- Spaces the floor and roof plates of a small quadcopter behind its camera.
- Datum: the floor plate's upper face, on this part's own axis. The roof plate's underside is at 26 mm.
- An M2 screw enters 3.5 mm from below, another 3 mm from above.
- The edge of a third plate passes 2.1 mm from the axis, between heights 3.5 and 6 mm.
- Load: up to 3 N downward from the battery, plus the tension of the screws.
- Every gram counts; the craft lands in wet grass.
- Two per frame, 2,400 a year.

A plain round post is enough, and bar turning makes it in one clamping plus a second for the far end. The third plate allows a radius of 2.1 mm. I take 3.5 mm diameter, which leaves about 0.4 mm of air and 0.75 mm of wall around an M2 thread.

Aluminium 6061-T6 keeps it light. As a solid bar, 250 mm³ weighs 0.7 g, against 2 g in steel. Black anodising protects it from damp.

Length is 26 mm, the distance between the plates. Each end has 5 mm of full thread and a drilled depth of 5.8 mm before the point, so neither screw reaches the bottom. The two holes do not meet, which keeps the middle solid. Both rims have a 0.2 mm chamfer, so that no burr holds the plates off the end faces.

CAD program (FreeCAD, mm):

```python
"""Front standoff."""

import math
import FreeCAD as App
import Part
from FreeCAD import Vector

SKID_H = 5.5
ARM_T = 3.5
PLATE_T = 2.5
BOARD_ROOM = 20
Z_ARM = SKID_H
Z_MIDDLE = Z_ARM + ARM_T
Z_DECK = Z_MIDDLE + PLATE_T
Z_TOP = Z_DECK + BOARD_ROOM
NOSE_ROOM = Z_TOP - Z_ARM
M2 = 2
M2_CORE = 1.6
TAP_DEPTH, DRILL_DEPTH, DRILL_POINT = 5, 5.8, 118
STANDOFF_D, STANDOFF_CHAMFER = 3.5, 0.2


def blind_thread():
    """The room of a tapped M2 hole, from z = 0 toward -z."""
    point = M2_CORE / 2 / math.tan(math.radians(DRILL_POINT / 2))
    thread = Part.makeCylinder(M2 / 2, TAP_DEPTH, Vector(0, 0, -TAP_DEPTH))
    core = Part.makeCylinder(M2_CORE / 2, DRILL_DEPTH - TAP_DEPTH, Vector(0, 0, -DRILL_DEPTH))
    tip = Part.makeCone(0, M2_CORE / 2, point, Vector(0, 0, -DRILL_DEPTH - point))
    return thread.multiFuse([core, tip]).removeSplitter()


length = NOSE_ROOM

post = Part.makeCylinder(STANDOFF_D / 2, length)
post = post.makeChamfer(STANDOFF_CHAMFER, [e for e in post.Edges if isinstance(e.Curve, Part.Circle)])

hole = blind_thread()
post = post.cut(hole.translated(Vector(0, 0, length)))
post = post.cut(hole.rotated(Vector(0, 0, 0), Vector(1, 0, 0), 180))

result = post
Part.show(result)
```
